The last piece that molten plastic passes in a 3D printer, laying lines 0.4 mm wide at up to 260 °C. It screws from below into a heater block 11.5 mm high with an M6 x 1 thread right through. The upper 5 mm of that thread are taken by a heat break with a flat end and a 2 mm bore, and no plastic may leak between the two. Measured from the block's underside, the duct of the cooling fan reaches 3.3 mm down, and it must clear the print. The piece is changed often, with an ordinary spanner, and five printers are built a year.

Brass conducts heat to the tip and cuts cleanly, which matters for a 0.4 mm hole. The nozzle is turned from hexagon bar, so the 7 mm spanner flats come with the material.

The joint must seal at the heat break, 6.5 mm inside the block. The threaded stud is 7 mm long, so its end face meets the heat break while the hexagon is still 0.5 mm off the block. If the hexagon touched first, the joint inside would stay open. A relief 1.5 mm long and 4.6 mm across ends the thread above the hexagon and leaves a 1.3 mm wall round the bore.

The hexagon is 3 mm high and the cone below it 2 mm. With the gap, the tip stands 5.5 mm under the block, 2.2 mm lower than the duct.

A 2 mm bore continues the heat break's. It narrows to the 0.4 mm orifice, which is 1 mm long. A flat 1 mm across surrounds the orifice and smooths the line.

The model, in CadQuery:

```python
"""Nozzle. Its origin is the shoulder above its hexagon."""

import cadquery as cq

THREAD_EDGE = 0.6
M6_RELIEF = (4.6, 1.5)
MELT_D = 2
NOZZLE_AF, NOZZLE_HEX, NOZZLE_CONE, NOZZLE_STUD, NOZZLE_LAND, ORIFICE, ORIFICE_L = 7, 3, 2, 7, 1, 0.4, 1


def turned(corners):
    """An outline of (radius, z) corners, revolved about z."""
    return cq.Workplane("XZ").polyline(corners).close().revolve(360, (0, 0), (0, 1))


(relief_d, relief_l), tip = M6_RELIEF, -NOZZLE_HEX - NOZZLE_CONE
nozzle = (
    cq.Workplane("XY")
    .polygon(6, NOZZLE_AF, circumscribed=True)
    .extrude(-NOZZLE_HEX)
    .rotate((0, 0, 0), (0, 0, 1), 30)
    .union(turned([(0, tip), (NOZZLE_LAND / 2, tip), (NOZZLE_LAND / 2 + NOZZLE_CONE, -NOZZLE_HEX), (relief_d / 2, 0), (relief_d / 2, relief_l), (3, relief_l),
                   (3, NOZZLE_STUD - THREAD_EDGE), (3 - THREAD_EDGE, NOZZLE_STUD), (0, NOZZLE_STUD)]))
    .cut(turned([(0, tip), (ORIFICE / 2, tip), (ORIFICE / 2, tip + ORIFICE_L), (MELT_D / 2, tip + ORIFICE_L + 0.5), (MELT_D / 2, NOZZLE_STUD), (0, NOZZLE_STUD)]))
)

result = nozzle
```
